Dirty water, air and debris rush into a scrubber's recovery tank through a 26 mm port in its lid, and this part hangs below to catch the debris. Cleaners lift it out and rinse it daily. From the port's axis the tank's mouth reaches 50 mm to one side, 134 mm to the other, and 47 mm to front and rear, with 12 mm corners. On the long side, 84 mm from the port, hangs a float valve of 30 mm radius through which the air leaves; spray must not fly straight at it. The lid's underside is 2.7 mm above the tank's rim, and its gasket begins 6 mm outside the mouth's edge. The full water level is 50 mm below the rim. The water holds detergent and grit, and the pipe's bore is 22 mm. The need is 1,000 a year.

Daily rinsing and detergent suit polypropylene, and so many slots call for a moulding. The basket hangs by a 2 mm flange on three edges of the mouth. The flange stays 0.7 mm under the lid and inside the gasket.

It is 40 mm deep, so its floor hangs 10 mm above the full level and the debris can drain. Twenty-two floor slots, 3 by 32 mm, open about 2,070 mm². That is more than five times the pipe's 380 mm², so many may clog before the flow suffers.

Air leaves through slots in the front and rear walls. The wall toward the float is closed and acts as a baffle against spray. But a plain basket, 88 by 93 mm in a mouth 94 mm wide, also fits turned end for end or by a quarter, and with slots in its other three walls eleven of them then face the float and let spray fly straight at it. So the wall opposite the baffle is closed too, and faces the float when the basket is turned end for end. The baffle also has an upright rib that stands out 9 mm right under the flange. With it the basket is 97 mm long, too long to go in turned by a quarter. The rib ends 5 mm short of the float valve, and turned end for end the flange still clears the valve by 2 mm. The 22 slots in the front and rear walls open about 1,900 mm², five times the pipe's bore.

The 2 mm walls lean inward by about 4 degrees. The wall slots start 6 mm below the rim and widen toward the floor, from 2.4 to about 3.1 mm. The rib, 12 mm high, thins toward the floor. So the cavity forms it and every slot along one pull, and the mould needs no slides.

The part in CadQuery (millimetres):

```python
"""Basket. The water leaves by its floor, and the air by its front and rear walls; the wall toward the float is the baffle.
The wall opposite is closed too, in case the basket is turned end for end.

The port's axis is at x = 0, y = 13, and the tank's rim at z = 608; the float hangs toward +x.
"""

import math

import cadquery as cq

NECK_Y = (-52, 78)
NECK_TOP = 608
NECK_RIM = 18
BASKET_X = (-48, 40)
BASKET_DEPTH = 40
BASKET_SLOT, BASKET_PITCH, BASKET_SLOTS, BASKET_BAND = 3, 6, 11, 6
RIB_OUT, RIB_H, RIB_T = 9, 12, 1.4  # the rib keeps the basket from going in turned by a quarter


def mid(pair):
    return (pair[0] + pair[1]) / 2


def span(pair):
    return abs(pair[1] - pair[0])


def oblong(u, v, corner, grow=0.0):
    """A rounded rectangle between the limits u and v, grown all round."""
    return (
        cq.Sketch()
        .push([(mid(u), mid(v))])
        .rect(span(u) + 2 * grow, span(v) + 2 * grow)
        .reset()
        .vertices()
        .fillet(corner + grow)
        .reset()
    )


BASKET_Y = (NECK_Y[0] + NECK_RIM + 0.6, NECK_Y[1] - NECK_RIM - 0.6)


def basket_skin(inset):
    bottom = oblong(BASKET_X, BASKET_Y, 12, -inset - 3)
    top = oblong(BASKET_X, BASKET_Y, 12, -inset)
    return (
        cq.Workplane("XY")
        .placeSketch(
            bottom.moved(cq.Location(cq.Vector(0, 0, NECK_TOP - BASKET_DEPTH + inset))),
            top.moved(cq.Location(cq.Vector(0, 0, NECK_TOP + 3))),
        )
        .loft(ruled=True)
    )


rim = (
    cq.Workplane("XY", origin=(0, 0, NECK_TOP))
    .placeSketch(oblong(BASKET_X, BASKET_Y, 12, 5))
    .extrude(2)
)

rib_x = (BASKET_X[1] - 3, BASKET_X[1] + RIB_OUT)
rib = (
    cq.Workplane("XY", origin=(mid(rib_x), mid(BASKET_Y), NECK_TOP - RIB_H))
    .rect(span(rib_x) - 0.2, RIB_T - 0.2)
    .workplane(offset=RIB_H)
    .rect(span(rib_x), RIB_T)
    .loft(ruled=True)
)

above_rim = cq.Workplane("XY", origin=(mid(BASKET_X), mid(BASKET_Y), NECK_TOP + 2)).box(
    150, 150, 10, centered=(True, True, False)
)

floor_slots = (
    cq.Workplane("XY", origin=(mid(BASKET_X), mid(BASKET_Y), NECK_TOP - BASKET_DEPTH))
    .rarray(BASKET_PITCH, 38, BASKET_SLOTS, 2)
    .slot2D(32, BASKET_SLOT, 90)
    .extrude(2)
)

# the wall slots widen downward, with sharp corners
flare = 2 * BASKET_DEPTH * math.tan(math.radians(0.6))
wall_slot = (
    cq.Workplane("XY")
    .rect(BASKET_SLOT - 0.6 + flare, 11 + flare)
    .workplane(offset=BASKET_DEPTH)
    .rect(BASKET_SLOT - 0.6, 11)
    .loft(ruled=True)
    .val()
)
wall_slots = (
    cq.Workplane("XY", origin=(mid(BASKET_X), mid(BASKET_Y), NECK_TOP - BASKET_BAND - BASKET_DEPTH))
    .rarray(BASKET_PITCH, span(BASKET_Y), BASKET_SLOTS, 2)
    .eachpoint(lambda loc: wall_slot.moved(loc), useLocalCoordinates=True)
)

result = (
    basket_skin(0)
    .union(rim)
    .union(rib)
    .cut(basket_skin(2))
    .cut(above_rim)
    .cut(floor_slots)
    .cut(wall_slots)
)
```
